Low guards keep people's feet away from the wheels of an indoor robot, and this stay ties a guard's lower corner to the chassis. Measured from the floor and the robot's centreline, the chassis has a flat steel underside 55 mm up, which ends 114 mm out, where its wall bends upward. The guard's upright foot has its inner face 175 mm out and is held by two M4 screws, put in from outside: one 203 mm up, into the chassis, and one 40 mm up, into this stay. A 200 N kick at the guard's lower edge, 28 mm up, turns the guard about the upper screw and arrives at the lower one as 215 N inward. Nothing may hang lower than 25 mm above the floor, which is mopped daily. Four go into each robot, 200 a year.

The kick acts 13.5 mm below the middle of any strip that runs along the chassis underside, so it bends that strip with 215 × 13.5 = 2.9 N m. A strip 20 mm wide and 3 mm thick then sees 97 MPa, well under the 235 MPa yield of S235.

The stay is therefore a plain L with one bend, cut by laser, bent and tumbled. The chassis is steel, so it is welded on: the long leg laps 16 mm under the flat underside. The short leg turns down with its outer face at 175 mm, where the guard's foot lies against it, and ends 28 mm above the floor. An M4 nut pressed into its inner side takes the screw from outside, so nobody has to reach behind with a spanner.

CAD program (OpenSCAD, mm):

```openscad
// Guard stay. Lapped under the chassis; it takes a kick on the wheel guard.

$fn = 96;

CLINCH_4 = 5.4;  // shank
COVER_T = 1.5;
FRAME_T = 3;
GROUND_CLEAR = 55;
DECK_X = 173.5;
SKIRT_X = DECK_X + COVER_T;
FENDER_LOW = 28;
STAY_Z = 40;
STAY_W = 20;
STAY_ROOT = 98;
BEND_R = FRAME_T;  // inside of the bend
EPS = 0.01;

// Quarter arc about c, from +x to +y.
function arc(c, r, n = $fn / 4) =
    [for (i = [0:n]) c + r * [cos(90 * i / n), sin(90 * i / n)]];

function reversed(points) =
    [for (i = [len(points) - 1:-1:0]) points[i]];

// Sheet that rises along the skirt and is bent in under the chassis.
module stay_profile() {
    bend = [SKIRT_X, GROUND_CLEAR] - (BEND_R + FRAME_T) * [1, 1];
    polygon(concat(
        [[SKIRT_X, FENDER_LOW]],
        arc(bend, BEND_R + FRAME_T),
        [[STAY_ROOT, GROUND_CLEAR], [STAY_ROOT, GROUND_CLEAR - FRAME_T]],
        reversed(arc(bend, BEND_R)),
        [[SKIRT_X - FRAME_T, FENDER_LOW]]
    ));
}

module stay() {
    difference() {
        rotate([90, 0, 0])
            linear_extrude(STAY_W, center = true)
                stay_profile();
        translate([SKIRT_X - FRAME_T - EPS, 0, STAY_Z])
            rotate([0, 90, 0])
                cylinder(d = CLINCH_4, h = FRAME_T + 2 * EPS);
    }
}

stay();
```
